The soft pad of an eyelash curler needs a holder that slides up and down two posts. Datum is the upright axis of the lash curve, at the height of the holder's underside in the middle; the middle lies at x -17.1.

- Posts: 2.2 mm, upright, at x -9, y ±15.6. Travel is 9.3 mm, and the holder rocks 5° about the line through both posts on the way.
- Pad: 3.2 mm wide, 4 mm high and 30 mm across, held by its own grip and changed by hand. It follows a 17.1 mm radius and runs straight near its ends. It drops toward the posts in a plane tilted 23°. At least 1.5 mm of it must stand free.
- Drive: two 1.6 mm wire tips with 2.2 mm collars below, at x -16.1, y ±5.85, riveted over.

Up to 38 N is spread along the pad. Wet hands, daily use, 300,000 a year.

Pushed at two points and loaded along its whole length, the holder bends at the drive holes. Taken as a straight beam, each overhang puts about 65 N·mm there. A flat 0.6 mm strip would see 400 MPa and yield. With walls 2.6 mm high it drops to about 40 MPa, so the shape is a trough.

It is pressed from one thickness of stainless 304, with 0.6 mm inside radii. Inside it is 3.1 mm wide, 0.1 mm less than the pad, which therefore grips. The walls leave 2 mm of pad free.

At each end the walls are trimmed to a low rim and the floor levels out into an ear. The ear's 2.5 mm hole has 0.3 mm of play and is only 0.6 mm deep, so it can rock 5° on its post; a sleeve over about 3.3 mm long would jam. All holes are pierced after forming, to keep them round and in place.

The part in CadQuery (millimetres):

```python
"""Pad carrier."""

import cadquery as cq
from math import acos, cos, radians, sin, tan

JAW_X, JAW_R, JAW_TILT = 18.9, 17.1, 23
POST_R, POST_ANGLE = 18, 60
CARRIER_W = 4.3
CARRIER_H = 2.6
CARRIER_T = 0.6
EAR_H, EAR_RISE, EAR_BLEND, WALL_END, WALL_SLOPE = 1.1, 0.2, 1, 2.6, 35
EAR_HOLE = 2.5
LINK_ANGLE = 20
TIP_HOLE = 1.6
SIDES = (1, -1)
FALL = tan(radians(JAW_TILT))
ARC = radians(POST_ANGLE) - acos(JAW_R / POST_R)  # beyond this angle the trough runs straight to each post
TROUGH = JAW_R * ARC + (POST_R**2 - JAW_R**2) ** 0.5
POST_X = JAW_X - POST_R * cos(radians(POST_ANGLE))


def jaw_plane(angle):
    """An upright section through the jaws: x outward, y up."""
    out = cq.Vector(-cos(angle), sin(angle), 0)
    origin = out * JAW_R - cq.Vector(0, 0, FALL * JAW_R * (1 - cos(angle)))
    return cq.Plane(origin, xDir=out, normal=(out.y, -out.x, 0))


def trough_plane(s):
    """The section at s along the trough from its middle. The floor levels out into the ears."""
    angle = max(-ARC, min(ARC, s / JAW_R))
    plane = jaw_plane(angle)
    x, y, _ = (plane.origin + plane.zDir * (s - angle * JAW_R)).toTuple()
    blend = max(0, EAR_BLEND - FALL * (POST_X - JAW_X - x))
    z = blend**2 / (2 * EAR_BLEND) - FALL * (x + JAW_R)
    return cq.Plane((x, y, z), xDir=plane.xDir, normal=plane.zDir)


def link_seat(side):
    """The underside of the carrier where a leg of the link meets it."""
    plane = jaw_plane(side * radians(LINK_ANGLE))
    normal = cq.Vector(0, 0, 1) + plane.zDir * (side * FALL * sin(radians(LINK_ANGLE)))
    return cq.Plane(plane.origin, xDir=plane.xDir, normal=normal)


def hull(inset, top):
    """The carrier's shape, inset from its outside, up to top above its underside, with round ends."""
    w = CARRIER_W / 2 - inset
    r = 2 * CARRIER_T - inset

    def section(plane):
        return (
            cq.Workplane(plane)
            .moveTo(-w, top)
            .lineTo(-w, inset + r)
            .tangentArcPoint((r, -r))
            .lineTo(w - r, inset)
            .tangentArcPoint((r, r))
            .lineTo(w, top)
            .close()
            .val()
        )

    sections = [section(trough_plane(TROUGH * k / 12)) for k in range(-12, 13)]
    body = cq.Workplane(obj=cq.Solid.makeLoft(sections))
    for side in SIDES:
        end = (
            cq.Workplane(trough_plane(side * TROUGH))
            .moveTo(0, inset)
            .lineTo(w - r, inset)
            .tangentArcPoint((r, r))
            .lineTo(w, top)
            .lineTo(0, top)
            .close()
            .revolve(180, (0, 0, 0), (0, -side, 0))
        )
        body = body.union(end)
    return body


def ear_notch(side, reach):
    """What is trimmed from the carrier's walls, down to a low rim round one ear."""
    end = trough_plane(side * TROUGH)
    plane = cq.Plane(end.origin + cq.Vector(0, 0, EAR_H), xDir=end.zDir * side, normal=end.xDir * -side)
    return (
        cq.Workplane(plane)
        .polyline([
            (-WALL_END, EAR_RISE),
            (0, 0),
            (reach, 0),
            (reach, CARRIER_H),
            (-WALL_END - CARRIER_H * tan(radians(WALL_SLOPE)), CARRIER_H),
        ])
        .close()
        .extrude(reach, both=True)
    )


carrier = hull(0, CARRIER_H).cut(hull(CARRIER_T, 2 * CARRIER_H))
for side in SIDES:
    ear_hole = (
        cq.Workplane("XY", origin=trough_plane(side * TROUGH).origin.toTuple())
        .circle(EAR_HOLE / 2)
        .extrude(CARRIER_W / 2, both=True)
    )
    tip_hole = cq.Workplane(link_seat(side)).circle(TIP_HOLE / 2).extrude(CARRIER_W / 2, both=True)
    carrier = carrier.cut(ear_notch(side, CARRIER_W)).cut(ear_hole).cut(tip_hole)

result = carrier
```
